On our mower a hand lever hooks the raised cutting head up for transport. This part is the lever's pivot, on the inner face of the head's left arm. That face is the datum.

The arm is 8 mm plate with an M8 tapped hole. The lever is 6 mm plate with a 12.3 mm hole in a round eye of 36 mm. It must stand with its near face 7 mm from the arm, to line up with the pin it hooks on, and swing freely through 30°.

Through the lever the pivot carries the head's weight, about 1.6 kN at this point, and about 4 kN over bumps. It is outdoors, in dust and wet grass, and never greased. Make 120 a year.

The pivot must be clamped hard to the arm while the lever on it stays loose. A stepped sleeve over one M8 screw does both: the screw's head bears on the sleeve's end, not on the lever.

The large step is 34 mm across and 6.9 long. It sets the lever's distance and guides its 36 mm eye. It also keeps the joint shut: 4 kN acting 10 mm from the arm tips it with 40 Nm. Between its chamfers the flange's face runs from 9.1 to 33 mm across, so it stays shut with 40,000 × 790 / 3,508 = 9.0 kN of clamping. The screw, set in threadlocker and tightened to 20 Nm, gives about 20 / (0.2 × 0.008) = 12.5 kN. At a friction of 0.15 that holds 1.9 kN sideways: enough for the head's weight, but not for a bump of 4 kN. The sleeve can then shift by the 0.25 mm between its bore and the screw, which takes the load in shear at 4,000 / 32.8 = 122 MPa, well within class 8.8. The small step is 12 mm, and ends at 13.2, so the lever has 0.3 mm of end play.

With an 8.5 mm bore the small step sees 4,000 × 3.1 / 127 = 98 MPa from bending, and 12,500 / 56.4 = 222 MPa from the screw's clamping, 320 MPa together. Bright-drawn C45, which yields at about 410 MPa in this size, takes that without hardening; normalized bar, at about 305 MPa, doesn't. It is turned in two chuckings and zinc plated.

The part in CadQuery (millimetres):

```python
"""Prop sleeve."""

import cadquery as cq

ARM_Y = 156
PROP_Y = 149
PROP_T = 6

gap = ARM_Y - PROP_Y
flange = cq.Workplane("XY").circle(34 / 2).extrude(gap - 0.1).edges("%CIRCLE").chamfer(0.5)
spigot = cq.Workplane("XY").circle(12 / 2).extrude(gap + PROP_T + 0.2).faces(">Z").edges().chamfer(0.3)

sleeve = (
    flange.union(spigot)
    .faces(">Z").workplane().hole(8.5)
    .faces("<Z").edges(cq.selectors.RadiusNthSelector(0)).chamfer(0.3)
)

result = sleeve
```
